Between a drone arm's folding joint and its motor runs this straight member, with the motor's wiring inside. All lengths are from the shoulder in the joint where its inboard end rests.
- Joint: pinch clamp bored 40.2, gripping the first 48 mm. An M4 locating screw enters at 24, from the right looking outboard, 10° below level.
- Motor housing: also bored 40.2, rotor axis at 541. An M4 screw enters there, level, from the right.
- A lamp board rests against the outboard end at 575.
- At 389 the wiring leaves upward into a 25 mm hole in the housing, with a plug of 15.6 × 8.2 on it. The motor's speed controller lies on the housing, and its sockets hang down through this hole into the tube; with the plug on, they reach 17 mm below the tube's top.
- A 38 mm rubber disc inside must be held tight.
- Load: 195 N upward at the rotor axis, 7.6 N·m about it.
- Outdoors, rain. 720 a year.

Two round clamps and a wire inside ask for a plain round tube, 40 outside. I take drawn 6061 with a 1.5 wall: its 37 bore squeezes the rubber disc by 1 mm.

Bending is greatest where the tube leaves the joint, 493 mm from the rotor: 195 N × 0.493 m = 96 N·m. Over a section modulus of 1,683 mm³ that is 57 MPa, so a stronger alloy would bring nothing.

The wiring hole is 25 wide, to match the housing's and pass the plug. It takes away much of the tube's top, but only 152 mm from the rotor, where 30 N·m gives about 36 MPa on what is left.

Both locating holes are 4.2, in one wall only. They lie at the sides, near the neutral plane of lift, and cost hardly any strength.

The tube is sawn to 575 and drilled in a jig, which keeps the three directions true to each other. Sharp edges would cut the live leads that are pulled out over the rim of the wiring hole, and the rubber disc as it is pressed in. So that rim and both ends are chamfered by 0.3 mm, inside and out, and the two small holes deburred. Then the tube is anodised.

The part in CadQuery (millimetres):

```python
"""Outer tube."""

import math
import cadquery as cq

ROTOR_R = 1075  # centre to rotor axis
FOLD_R = 520  # centre to the faces of the fold
TUBE_D = 40
TUBE_WALL = 1.5
PEG_HOLE = 4.2  # in a tube, for the M4 screw that places it
FOLD_ROLL = 10
SLEEVE_SEAT = 14
CROSS_SCREW = 38  # its tip stands in a hole of the tube
TUBE_END = 34
FEED_X, FEED_D = -152, 25  # the controller's sockets hang in this hole, and the arm's leads draw out through it with their plugs
TUBE_EDGE = 0.3  # chamfer round that hole and both ends, inside and out, where leads and rubber slide over them


def sin(degrees):
    return math.sin(math.radians(degrees))


def cos(degrees):
    return math.cos(math.radians(degrees))


OUTER_START = FOLD_R + SLEEVE_SEAT
OUTER_L = ROTOR_R + TUBE_END - OUTER_START


def tube(d, length, cross_holes=(), wall=TUBE_WALL):
    """Along x from 0; each cross hole is (x, the side that it opens to, diameter)."""
    piece = cq.Workplane("YZ").circle(d / 2).circle(d / 2 - wall).extrude(length)
    for x, side, hole in cross_holes:
        plane = cq.Plane(origin=(x, 0, 0), normal=side)
        piece = piece.cut(cq.Workplane(plane).circle(hole / 2).extrude(d))
    return piece


FOLD_SIDE = (0, -cos(FOLD_ROLL), -sin(FOLD_ROLL))
OUTER_HOLES = [(CROSS_SCREW - SLEEVE_SEAT, FOLD_SIDE, PEG_HOLE), (ROTOR_R - OUTER_START, (0, -1, 0), PEG_HOLE), (ROTOR_R + FEED_X - OUTER_START, (0, 0, 1), FEED_D)]


def make_outer_tube():
    drilled = tube(TUBE_D, OUTER_L, OUTER_HOLES)
    rims = drilled.edges("not %LINE")
    return rims.filter(lambda edge: edge.Length() > FEED_D).chamfer(TUBE_EDGE)  # the small holes are only deburred


result = make_outer_tube()
```
